Design the lower half of a folding quadcopter's body. Datum: ground level, middle of the body, nose toward −y.

- Upper shell: seam at z 9, 144.5 × 61.4 mm; its 3.2 mm columns reach down to z 12.25 on the arm pivots, x ±23.1, y ±47.8, and to z 15.5 at x ±10, y −66 and 63. Tapping screws of 1.4 × 4 mm, with 2.7 mm heads, enter them from below.
- Arms: 9.3 mm high from z 3.95, with eyes of 5.5 mm up to z 7.1 and 5.36 mm from z 10.6. They open 23° off square; front arms fold 121°, rear ones 108°. A ridge 5.8 mm from the pivot must click and hold at each end against 2.1 mN·m. Lift is 0.314 N, 42.5 mm out. Folded pods come within 11.7 mm of the middle.
- Inside: a cell of 60 × 18 × 8 mm and a remote of 25 × 17 × 7 mm, both behind flush doors 1.1 mm thick; ahead of the cell, at y −14.5, its plug and socket, 9.5 × 6.6 × 4 mm when mated, with leads up to the board; a board 18.4 mm wide at z 17, screwed down at (−6.6, −41.4), (±6.6, −10.5) and (6.6, 39), with its switch at (0, −39.2); a video board at z 14.9, screwed down at (8, −58) and (−8, −50); a 9.4 mm camera ring on the seam, and behind it the camera's base, 6.5 mm square, from y −67.5 to −65.
- Feet: 5 mm across and 1.5 mm high, glued under the arm pivots.

It must survive 1 m falls. Yearly need: 200,000.

Arms, cell and board all hang on this piece, so I mould posts, springs and bays in one with it. ABS suits both the falls and the flexing leaves.

- **Keel:** both bays are 18.5 mm wide inside a keel 21.8 mm across. That leaves 0.8 mm to the folded pods, and the floor is waisted to let them hang free.
- **Posts:** 5.2 mm at the top and 5.4 at the foot, for draft, with at least 0.1 mm of play in the eyes. The screw's well runs up inside. Lift gives 0.314 × 42.5 = 13.3 N·mm on a section of 14 mm³, about 1 MPa; the column props the top for crashes.
- **Leaves:** each stands on the floor, 4.6 mm wide and 1.0 thick at the top, 5.3 mm from the pivot at the front and 5.15 at the rear. The ridge bends it 0.5 mm. Its forked top is moulded 0.3 mm into the ridge, so it presses the arm to its stop. On the rear arms the ridge stops 8° off the fork's middle. With the leaf at 5.3 mm it would enter by only about 0.05 mm, less than the play in the eyes, and some would not click in. At 5.15 mm, with the fork's flanks in the same place, it enters by 0.2 mm, much as at the front. The leaf is still bent 0.24 mm once the play is taken up, and at about 5 N/mm that holds some 7 mN·m against the 2.1.
- **Stops:** the wall's edge for the open arm, a rib from the keel for the folded one.

CAD program (CadQuery, mm):

```python
"""Lower shell."""

import math
import cadquery as cq

BELLY, LEDGE, SEAM = 1.0, 3.7, 9.0  # underside, rim under the arms, joint of the shells
TOP_WALL = 1.3
WALL = 1.1
THIN = 1.0
BELLY_LEAN = 8
DRAFT = 0.6
SHUT_OFF = 3
PLAN = [(0, -73.2), (8, -72.5), (15, -70.1), (21.5, -65.5), (26.7, -59.6), (29.6, -52.8), (30.6, -44), (30.5, -25), (30.4, 0),
        (30.5, 25), (30.7, 43), (30.1, 51), (27.2, 56.8), (21.2, 61.5), (14, 66.6), (7, 70.2), (0, 71.3)]
SHOULDER_X, EDGE_X = 17, 29
ROOF = [(-76, 17.2, 0.8, 1.8), (-57, 25.9, 0.6, 1.6), (-38, 30.3, 1.0, 4.0), (-19, 32.5, 1.6, 6.7), (0, 33.3, 1.9, 7.5),
        (19, 32.3, 1.6, 6.5), (38, 29.4, 1.2, 4.0), (57, 24.8, 1.2, 1.5), (76, 18.9, 1.2, 2.5)]
CHEEK = [(13.4, -71.9), (20, -67.8), (25.2, -62.3), (27.6, -57)]  # intake that stands proud of each front corner
BUTTON_Y = -39.2
PLUNGER_D = 2.2
LEDGE_EDGE, WAIST_R = [(11.3, 29.8), (34, 43.8)], 8
RAMP_Y, RAMP_ANGLE = 61.5, 31  # the chin and the tail rise from here
KEEL_X, KEEL_Y, KEEL_TOP, TOWER_X, TOWER_Y = 10.9, (-60.5, 60.5), 11.5, 9.45, 44
BAY_X = 9.25
BAY_TOP = 10.4
REBATE_X = 9.9
DOOR_T = 1.1
BATTERY_BAY, REMOTE_BAY = (-21, 59.5), (-26, -59.5)  # y of the tongue's end and of the latch's end; the remote is stowed in its bay and taken out to fly
TONGUE_W = 6
TONGUE_L = 1.3
BARB_X = (4.4, 6.4)
FINGER_RECESS = (6.4, 2.8, 2)
BATTERY, BATTERY_Y, BATTERY_RIB = (18, 60, 8), 24.5, 2.3
FOOT_D, FOOT_H = 5, 1.5
GATE_LAND = (4, 1.4)  # flat on the tail's rim, where the gate is cut off flush
PILOT, CLEAR, HEAD_BORE, BOSS_D, CAP = 1.1, 1.6, 2.85, 3.2, 1.0
END_BOSSES = [(side * 10, y) for y in (-66, 63) for side in (1, -1)]
END_BOSS_D, END_BOSS_Z, SPIGOT, SPIGOT_PLAY = 5.4, 15.5, 0.7, 0.3
BEZEL_D = 9.4
CAMERA_PLAY = 0.2
BARREL_D = 5.5
SENSOR = 6.5
SENSOR_T = 2.5
SENSOR_Y = -67.5
CRADLE_Y = (-71.2, -62.7)
VIDEO_AT = (0, -54.5, 14.9)
VIDEO_HOLES = [(8, -3.5), (-8, 4.5)]
BOARD_Z = 17
SUPPLY_Y = -10.5
BOARD_SCREWS = [(-6.6, -41.4), (6.6, SUPPLY_Y), (-6.6, SUPPLY_Y), (6.6, 39)]
PLUG_Y = -14.5
LEAD_WINDOW = (17.6, 4.6)
PIVOT_X, PIVOT_Y, OPEN = 23.1, 47.8, 23  # the open arm stands so many degrees off square
FOLD = {"front": 121, "rear": 108}  # the front arms fold first and lie deeper
POST_D = 5.2
SEAT_D = 7.2
END_PLAY = 0.1
POST_FILLET, POST_SOCKET, POST_SOCKET_PLAY = 0.4, 1.2, 0.2  # the roof's column enters the post and props it
STOP_X, STOP_T, STOP_L, STOP_TOP = 10, 1.4, 9.5, 7  # rib from the keel that the folded arm meets
OPEN_STOP = (4.8, 9)  # pad behind the wall's end that the open arm meets, along the arm
RIDGE_TIP = 5.8
RIDGE_W = 0.6
PRELOAD = 0.3
RIDGE_SHORT = 1.5
LEAF_AT = {"front": 5.3, "rear": 5.15}  # the rear ridges stop further off the fork's middle, and need a closer leaf to enter as deep
LEAF_W, LEAF_T, LEAF_LEAD = 4.6, 1.0, 0.6
LEAF_ROOT_R = (0.6, 2)  # the leaf's faces and its edges run into the floor with these radii
ARM_Z = 8.6
SPLIT = 0.8
ARM_R = 4.65
BOTTOM_CHAMFER = 1.0
EYE_GAP = (-1.5, 2.0)  # the leads pass the post between the two collars
CORNERS = {"front left": (1, -1, "front", 1, 31), "front right": (-1, -1, "front", -1, -30),
           "rear left": (1, 1, "rear", -1, -41), "rear right": (-1, 1, "rear", 1, 40)}
FLOOR = BELLY + WALL
POST_TOP = ARM_Z + ARM_R + 2 * END_PLAY
RIDGE_AT = 180 - FOLD["front"] / 2 - RIDGE_SHORT  # degrees to each side of the arm
PIVOTS = [(sx * PIVOT_X, sy * PIVOT_Y) for sx, sy, *_ in CORNERS.values()]
FAR = 100  # reach of a cutting tool


def tan(degrees):
    return math.tan(math.radians(degrees))


def polar(radius, degrees):
    angle = math.radians(degrees)
    return cq.Vector(radius * math.cos(angle), radius * math.sin(angle), 0)


def heading(corner):
    """Where the open arm points, and the sense in which it folds."""
    sx, sy = CORNERS[corner][:2]
    return (sy * OPEN if sx > 0 else 180 - sy * OPEN), -sx * sy


def hinge_place(corner, turned=0, z=0):
    """The pivot, with x along the arm when that is folded by so many degrees."""
    sx, sy = CORNERS[corner][:2]
    angle, sense = heading(corner)
    return cq.Location(cq.Vector(sx * PIVOT_X, sy * PIVOT_Y, z), cq.Vector(0, 0, 1), angle + sense * turned)


def placed(body, place):
    return cq.Workplane(obj=body.val().moved(place))


def pillar(at, d, z0, z1, draft=DRAFT):
    """A round boss or core pin, d across at z1, that widens toward its root at z0."""
    way = 1 if z1 > z0 else -1
    height = abs(z1 - z0)
    return cq.Workplane(obj=cq.Solid.makeCone(d / 2 + height * tan(draft), d / 2, height, cq.Vector(*at, z0), cq.Vector(0, 0, way)))


def tipped(boss, way, lead=0.25):
    """The boss with a lead-in at its upper (1) or lower (-1) end."""
    return boss.faces(">Z" if way > 0 else "<Z").edges().chamfer(lead)


def rib(x, y, z0, z1, draft=DRAFT):
    """A block over the spans x and y at z1, that widens toward its root at z0."""
    (x0, x1), (y0, y1) = sorted(x), sorted(y)
    more = 2 * abs(z1 - z0) * tan(draft)
    return (
        cq.Workplane("XY", origin=((x0 + x1) / 2, (y0 + y1) / 2, z0))
        .rect(x1 - x0 + more, y1 - y0 + more)
        .workplane(offset=z1 - z0)
        .rect(x1 - x0, y1 - y0)
        .loft(ruled=True)
    )


def both(half_width):
    return -half_width, half_width


def rod_y(d, y0, y1):
    """A cylinder on the camera's axis."""
    plane = cq.Plane(origin=(0, y0, SEAM), xDir=(0, 0, 1), normal=(0, 1, 0))
    return cq.Workplane(plane).circle(d / 2).extrude(y1 - y0)


def outline_points(inset, z):
    """Points on the left half of the outline, so far in from the seam; they lie closer at the round ends."""
    seam = cq.Edge.makeSpline([cq.Vector(x, y, 0) for x, y in PLAN], tangents=[cq.Vector(1, 0, 0), cq.Vector(-1, 0, 0)], scale=False)
    points = []
    for k in range(21):
        t = k / 20 - 0.09 * math.sin(2 * math.pi * k / 20)
        spot, way = seam.positionAt(t), seam.tangentAt(t)
        points.append(cq.Vector(spot.x - way.y * inset, spot.y + way.x * inset, z))
    return points


def ring(half):
    ways = [cq.Vector(half[1].x, 0, 0), cq.Vector(-half[-2].x, 0, 0)]
    left = cq.Edge.makeSpline(half, tangents=ways, parameters=list(range(len(half))), scale=False)
    return cq.Wire.assembleEdges([left, left.mirror("YZ")])


def outline(inset, z):
    return ring(outline_points(inset, z))


def under_roof(depth):
    """All that lies more than depth under the roof's skin."""
    sections = []
    for k, (y, crown, shoulder, edge) in enumerate(ROOF):
        before, after = ROOF[max(k - 1, 0)], ROOF[min(k + 1, len(ROOF) - 1)]
        rise = (after[1] - before[1]) / (after[0] - before[0])
        quartic = (edge / EDGE_X ** 2 - shoulder / SHOULDER_X ** 2) / (EDGE_X ** 2 - SHOULDER_X ** 2)
        square = shoulder / SHOULDER_X ** 2 - quartic * SHOULDER_X ** 2
        arc = [cq.Vector(x, y, crown - square * x ** 2 - quartic * x ** 4 - depth * math.hypot(1, rise, 2 * square * x + 4 * quartic * x ** 3))
               for x in range(-33, 34, 6)]
        foot = [arc[-1], cq.Vector(arc[-1].x, y, -5), cq.Vector(arc[0].x, y, -5), arc[0]]
        skin = cq.Edge.makeSpline(arc, parameters=list(range(len(arc))))
        sections.append(cq.Wire.assembleEdges([skin, *(cq.Edge.makeLine(a, b) for a, b in zip(foot, foot[1:]))]))
    return cq.Workplane(obj=cq.Solid.makeLoft(sections))


def cheek(side, z, inset):
    """The intake on one front corner, from the seam to z, where it lies further in by inset."""
    def section(height, back):
        line = [cq.Vector(side * (x + back * (0.6 if k == 0 else -0.6)), y + back * (1.2 if k == 0 else 0.8), height) for k, (x, y) in enumerate(CHEEK)]
        inner = [line[-1], cq.Vector(side * 20, line[-1].y, height), cq.Vector(line[0].x, -63, height), line[0]]
        return cq.Wire.assembleEdges([cq.Edge.makeSpline(line), *(cq.Edge.makeLine(a, b) for a, b in zip(inner, inner[1:]))])
    return cq.Workplane(obj=cq.Solid.makeLoft([section(SEAM, 0), section(z, inset)], True))


def tub(wall=0.0):
    """The lower shell's waisted outer body or, with wall, the room in it."""
    high = SEAM + 2 * bool(wall)
    body = cq.Workplane(obj=cq.Solid.makeLoft([outline(wall + (SEAM - z) * tan(BELLY_LEAN), z) for z in (0, high)], True))
    if not wall:
        for side in (1, -1):
            body = body.union(cheek(side, 0, 1.3))
    return body.intersect(over_belly(wall)).cut(waist(wall))


def over_belly(wall):
    """All that lies more than wall over the underside, which is flat and rises to the chin and the tail."""
    knee, rise = RAMP_Y - wall * tan(RAMP_ANGLE / 2), 30
    points = [(-knee, BELLY + wall), (knee, BELLY + wall), *[(way * (knee + rise / tan(RAMP_ANGLE)), BELLY + wall + rise) for way in (1, -1)]]
    return cq.Workplane("YZ").polyline(points).close().extrude(FAR, both=True)


def waist(wall):
    """What is cut from both sides of the lower shell, for the folded arms to hang free."""
    def section(z):
        more = wall + (LEDGE - z) * tan(2)
        (x0, y0), (x1, y1) = LEDGE_EDGE
        slant = math.atan2(y1 - y0, x1 - x0)
        lift = more / math.cos(slant)
        corner = y0 + lift - more * math.tan(slant)
        points = [(x0 - more, corner), (x0 - more, -corner), (x1, -y1 - lift), (x1, y1 + lift)]
        plan = cq.Sketch().polygon([*points, points[0]]).vertices("<X").fillet(WAIST_R + more).reset()
        return plan.moved(cq.Location(cq.Vector(0, 0, z)))
    left = cq.Workplane("XY").placeSketch(section(0), section(SEAM + 3)).loft(ruled=True)
    return left.mirror("YZ", union=True)


def arm_sweep():
    """The room over the ledge that the arms swing in. Its ends are the stops of the open arms."""
    def section(z):
        touch = ARM_Z - ARM_R + BOTTOM_CHAMFER
        side = ARM_R - (ARM_Z + SPLIT - touch) * tan(DRAFT) + (z - touch) * tan(SHUT_OFF)
        near, far = (cq.Vector(PIVOT_X, PIVOT_Y, z) + polar(along, OPEN) + polar(side, OPEN + 90) for along in (-20, FAR))
        return cq.Wire.makePolygon([near, far, cq.Vector(far.x, -far.y, z), cq.Vector(near.x, -near.y, z)], close=True)
    left = cq.Workplane(obj=cq.Solid.makeLoft([section(LEDGE), section(SEAM + 1)], True))
    return left.mirror("YZ", union=True)


def bay(ends):
    """A pocket from below, with the rebate of its door."""
    return [rib(both(BAY_X), ends, 0, BAY_TOP), rib(both(REBATE_X), ends, 0, BELLY + DOOR_T, SHUT_OFF)]


def bay_windows(ends):
    """Slots down both end walls of a bay: the door's tongue lies on the sill of one, its barbs on those of the other two."""
    tongue, latch = ends
    way = math.copysign(1, latch - tongue)
    slots = [(both(TONGUE_W / 2 + 0.2), tongue, way)] + [((side * (BARB_X[0] - 0.2), side * (BARB_X[1] + 0.2)), latch, -way) for side in (1, -1)]
    return [rib(x, (y + inward * 0.3, y - inward * (TONGUE_L + 0.3)), KEEL_TOP + 1, FLOOR, SHUT_OFF) for x, y, inward in slots]


def finger_recess(ends, wall=0.0):
    """Lets a fingertip's nail under the latch's lip; with wall, the block round it."""
    (width, length, depth), latch = FINGER_RECESS, ends[1]
    way = math.copysign(1, latch - ends[0])
    return rib(both(width / 2 + wall), (latch + way * (0.3 if wall else -1), latch + way * (length + wall)), 0, BELLY + depth + wall)


def lead_window():
    return rib(both(LEAD_WINDOW[0] / 2), (PLUG_Y - LEAD_WINDOW[1] / 2, PLUG_Y + LEAD_WINDOW[1] / 2), KEEL_TOP + 1, BAY_TOP - 0.5)


def screw_wells():
    """Places of the shell screws, and the height of the face that each head bears on."""
    return [(at, POST_TOP - POST_SOCKET - CAP) for at in PIVOTS] + [(at, END_BOSS_Z - CAP) for at in END_BOSSES]


def video_screws():
    return [(VIDEO_AT[0] + x, VIDEO_AT[1] + y) for x, y in VIDEO_HOLES]


def leaf_place(corner):
    """At the pivot, with x toward the detent's leaf."""
    return hinge_place(corner, FOLD[CORNERS[corner][2]] / 2 - 180)


def ridge_flank(side, degrees, back=0.0):
    """Foot and tip of one flank of a ridge that points so many degrees off x."""
    return [polar(RIDGE_TIP - back - down, degrees) + polar(side * (RIDGE_W / 2 + down), degrees + 90) for down in (2.1, 0)]


def detent_leaf(end):
    """A leaf that stands on the floor. One side of its fork presses the open arm to its stop, the other the folded arm.
    It is drawn as moulded, PRELOAD into the ridge; the fork flares at the top, so that the ridge bends it back as the arm goes on."""
    def notch(z, back):
        foot, tip = ridge_flank(1, 180 - RIDGE_AT - FOLD[end] / 2, back)
        side = [(foot.x, foot.y), (tip.x, tip.y), (LEAF_AT[end] + 2 * LEAF_T, tip.y)]
        return cq.Wire.makePolygon([cq.Vector(x, -y, z) for x, y in side] + [cq.Vector(x, y, z) for x, y in side[::-1]], close=True)

    top = ARM_Z + ARM_R
    spread = (top - FLOOR) * tan(DRAFT)

    def upright(plane, a, b, radius):
        left, right = a - spread - radius - 0.2, b + spread + radius + 0.2
        points = [(left, FLOOR), (left, FLOOR - 0.3), (right, FLOOR - 0.3), (right, FLOOR), (b + spread, FLOOR), (b, top), (a, top), (a - spread, FLOOR)]
        roots = cq.selectors.BoxSelector((a - spread - 0.1, FLOOR - 0.1, -1), (b + spread + 0.1, FLOOR + 0.1, 1))
        profile = cq.Sketch().polygon([*points, points[0]]).vertices(roots).fillet(radius).reset()
        return cq.Workplane(plane).placeSketch(profile).extrude(FAR, both=True)

    leaf = upright("XZ", LEAF_AT[end], LEAF_AT[end] + LEAF_T, LEAF_ROOT_R[0])
    leaf = leaf.intersect(upright("YZ", *both(LEAF_W / 2), LEAF_ROOT_R[1]))
    fork = cq.Solid.makeLoft([notch(ARM_Z + EYE_GAP[1] - 0.3, PRELOAD), notch(top - LEAF_LEAD, PRELOAD), notch(top + 0.1, -0.05)], True)
    return leaf.cut(cq.Workplane(obj=fork))


def open_stop(corner):
    sense = heading(corner)[1]
    pad = rib(OPEN_STOP, (-sense * (ARM_R - 1), -sense * (ARM_R + STOP_T)), FLOOR - 0.3, STOP_TOP)
    return placed(pad, hinge_place(corner)).intersect(tub(WALL / 2)).cut(arm_sweep())


def make_lower_shell():
    cradle_d = BEZEL_D + CAMERA_PLAY
    shell = tub().cut(tub(WALL)).cut(arm_sweep())
    shell = shell.union(lower_fittings())
    shell = shell.union(rib(both(GATE_LAND[0] / 2), (PLAN[-1][1] - 0.8, PLAN[-1][1] + 0.02), SEAM, SEAM - GATE_LAND[1]))
    # Cradle of the camera in the chin
    shell = (
        shell.union(cradle(cradle_d + 2 * WALL))
        .cut(rod_y(cradle_d, -80, CRADLE_Y[1] - TOP_WALL))
        .union(camera_pocket())
    )
    # Battery bay and remote compartment, with a well between them
    for ends in (BATTERY_BAY, REMOTE_BAY):
        shell = shell.union(finger_recess(ends, THIN).intersect(over_belly(WALL / 2)))
        for room in [*bay(ends), *bay_windows(ends), finger_recess(ends)]:
            shell = shell.cut(room)
    shell = shell.cut(lead_window())
    shell = shell.cut(rib(both(BAY_X - 0.2), (REMOTE_BAY[0] + 1.2, BATTERY_BAY[0] - 1.2), KEEL_TOP + 1, FLOOR))
    # Ribs at both ends of the cell
    for way in (1, -1):
        y = BATTERY_Y + way * (BATTERY[1] / 2 + 0.2)
        for side in (1, -1):
            shell = shell.union(rib((side * (BAY_X - BATTERY_RIB), side * (BAY_X + 0.3)), (y, y + way * THIN), BAY_TOP + 0.3, BELLY + DOOR_T + 0.3))
    for at, seat in screw_wells():
        shell = shell.cut(pillar(at, HEAD_BORE, 0, seat, 0.55)).cut(pillar(at, CLEAR, 0, seat + 2 * CAP, 0.1))
    # Recesses for the feet
    for at in PIVOTS:
        shell = shell.cut(pillar(at, FOOT_D + 0.2, 0, FOOT_H, SHUT_OFF))
    return shell


def cradle(d):
    front, rear = CRADLE_Y
    block = rib(both(d / 2 + 0.1), (front - 2, rear), 0, SEAM).intersect(over_belly(WALL / 2))
    side_view = (
        cq.Workplane("YZ")
        .polyline([(front - 1, SEAM), (front + 0.6, 0), (rear - 0.05, 0), (rear - 0.2, SEAM)])
        .close()
        .extrude(d, both=True)
    )
    return rod_y(d, front - 2, rear).union(block).intersect(side_view)


def camera_pocket():
    """Holds the square base of the camera head."""
    def around_base(more, z0, z1):
        return rib(both(SENSOR / 2 + more), (SENSOR_Y - more, SENSOR_Y + SENSOR_T + more), z0, z1)
    play = CAMERA_PLAY / 2
    return (
        around_base(play + 1.05, 3, SEAM + 2)
        .intersect(rod_y(BEZEL_D + CAP, -80, -60).union(rib(both(6), (-80, -60), SEAM - 2, SEAM + 3)))
        .cut(around_base(play, SEAM + 3, SEAM - SENSOR / 2))
        .cut(rib(both(BARREL_D / 2 + play), (-80, SENSOR_Y + 1), SEAM + 3, SEAM - BARREL_D / 2 - play))
    )


def lower_fittings():
    """Keel, posts, stops, leaves and bosses on the floor"""
    root = FLOOR - 0.3
    keel_x = KEEL_X - (KEEL_TOP - root) * tan(DRAFT)
    # The keel holds both bays; its side walls rise to the roof and wall in the flight board.
    inside = (
        rib(both(keel_x - (36 - KEEL_TOP) * tan(DRAFT)), KEEL_Y, root, 36)
        .intersect(under_roof(TOP_WALL + 0.3))
        .cut(rib(both(TOWER_X), both(FAR), 37, KEEL_TOP))
    )
    for way in (1, -1):
        inside = inside.cut(rib(both(20), (way * TOWER_Y, way * FAR), 37, KEEL_TOP, SHUT_OFF))
    for corner, (sx, sy, end, *_) in CORNERS.items():
        at = (sx * PIVOT_X, sy * PIVOT_Y)
        inside = inside.union(hinge_post(at))
        inside = inside.union(placed(detent_leaf(end), leaf_place(corner))).union(open_stop(corner))
        sense, touch = heading(corner)[1], ARM_R - (ARM_Z + SPLIT - STOP_TOP) * tan(DRAFT)
        stop = rib((STOP_X - STOP_T, STOP_X), (sense * touch, sense * (touch + STOP_L)), root, STOP_TOP)
        inside = inside.union(placed(stop, hinge_place(corner, FOLD[end])))
    for at in END_BOSSES:
        inside = inside.union(pillar(at, END_BOSS_D, 0, END_BOSS_Z + SPIGOT).intersect(over_belly(WALL / 2)))
        inside = inside.cut(pillar(at, BOSS_D + SPIGOT_PLAY, END_BOSS_Z + 1, END_BOSS_Z, SHUT_OFF))
    # A post under the switch takes the finger's push off the board.
    inside = inside.union(pillar((0, BUTTON_Y), PLUNGER_D, KEEL_TOP - 0.3, BOARD_Z))
    for at, top in [(at, BOARD_Z) for at in BOARD_SCREWS] + [(at, VIDEO_AT[2]) for at in video_screws()]:
        inside = inside.union(pillar(at, BOSS_D, KEEL_TOP - 0.3, top))
        inside = inside.cut(pillar(at, PILOT, top, max(top - 5, KEEL_TOP - 0.2), 0.1))
    return inside


def hinge_post(at):
    """The post on its seat, with a socket for the roof's column."""
    seat = ARM_Z - ARM_R - END_PLAY
    return (
        pillar(at, SEAT_D, FLOOR - 0.3, seat)
        .union(tipped(pillar(at, POST_D, seat, POST_TOP), 1))
        .edges("%CIRCLE")
        .filter(lambda e: abs(e.Center().z - seat) < 0.1 and e.radius() < SEAT_D / 2 - 0.1)
        .fillet(POST_FILLET)
        .cut(pillar(at, BOSS_D + POST_SOCKET_PLAY, POST_TOP + 1, POST_TOP - POST_SOCKET))
    )


result = make_lower_shell()
```
